Please design the threaded outlet through which a hydraulic unit's oil tank is drained, about once a year.

It sits in a 28 mm hole in the tank's side, which is 3 mm sheet steel. The flat of that side ends 21 mm below the hole's centre, where the bend to the floor begins. A taper screw plug R1/2, 10 mm long with a 10 mm hexagon socket, closes the outlet from outside. Its thread is coated with pipe sealant. It is tightened hard with a key, and it wedges outward as it goes in.

Mineral oil at up to 65 °C stands 128 mm above the centre, so pressure is negligible, but neither the plug nor the joint with the tank may weep. 400 a year.

The tank's 3 mm sheet is too thin to hold a half-inch pipe thread, so the boss brings the thread length to 13 mm, more than the 10 mm plug needs.

It is turned from S235 bar. A leaded free-cutting steel would machine faster but welds badly, and this joint must hold oil. A 27.6 mm spigot, 3 mm long, centres the boss in the 28 mm hole and ends flush inside the tank. The 34 mm body bears on the outside of the sheet and is welded round its edge. Its radius of 17 mm leaves 4 mm of flat below it for the weld.

Around the thread the body is (34 − 21) / 2 = 6.5 mm thick, to resist the wedging of the plug. The G1/2 thread is drilled and tapped after welding, so heat cannot distort it. The outer rim has a 1 mm chamfer.

The model, in build123d:

```python
"""Drain boss. The origin is the hole's centre on the tank's outer face, and z points straight out of the tank, so DOWN is into it."""

import math
from collections import namedtuple
from build123d import *

Thread = namedtuple("Thread", "d pitch core")
Cut = namedtuple("Cut", "tool at way d depth pitch", defaults=[0])  # drill, flat, ream, bore, lead or tap
G12 = Thread(20.955, 1.814, 19)
DOWN = (0, 0, -1)
WALL = 3
BOSS_D = 34
BOSS_L = 10
BOSS_SEAT = 28
POINT = 1 / (2 * math.tan(math.radians(59)))  # height of a drill's point, in diameters


def tapped(at, way, thread, depth, drilled):
    return [Cut("drill", at, way, thread.core, drilled), Cut("tap", at, way, thread.d, depth, thread.pitch)]


def lead_mouth(cut):
    return cut.d + 2 * cut.depth * math.tan(math.radians(30))


def drillings(cuts):
    """The metal that a list of holes takes away."""
    holes = [Solid.make_cone(lead_mouth(c) / 2, c.d / 2, c.depth, Plane(c.at, z_dir=c.way)) if c.tool == "lead"
             else Solid.make_cylinder(c.d / 2, c.depth, Plane(c.at, z_dir=c.way)) for c in cuts]
    return holes + [Solid.make_cone(c.d / 2, 0, c.d * POINT, Plane(c.at, z_dir=c.way).offset(c.depth)) for c in cuts if c.tool == "drill"]


def turned(*profile):
    """A round body about z, from its corners as (diameter, z)."""
    with BuildPart() as body:
        with BuildSketch(Plane.XZ):
            Polygon(*[(d / 2, z) for d, z in profile], align=None)
        revolve(axis=Axis.Z)
    return body.part


BOSS_SPIGOT, BOSS_CUTS = BOSS_SEAT - 0.4, tapped((0, 0, BOSS_L), DOWN, G12, BOSS_L + WALL + 4, BOSS_L + WALL + 7)

with BuildPart() as boss:
    add(turned((0, -WALL), (BOSS_SPIGOT, -WALL), (BOSS_SPIGOT, 0), (BOSS_D, 0), (BOSS_D, BOSS_L - 1), (BOSS_D - 2, BOSS_L), (0, BOSS_L)))
    add(drillings(BOSS_CUTS), mode=Mode.SUBTRACT)

result = boss.part
```
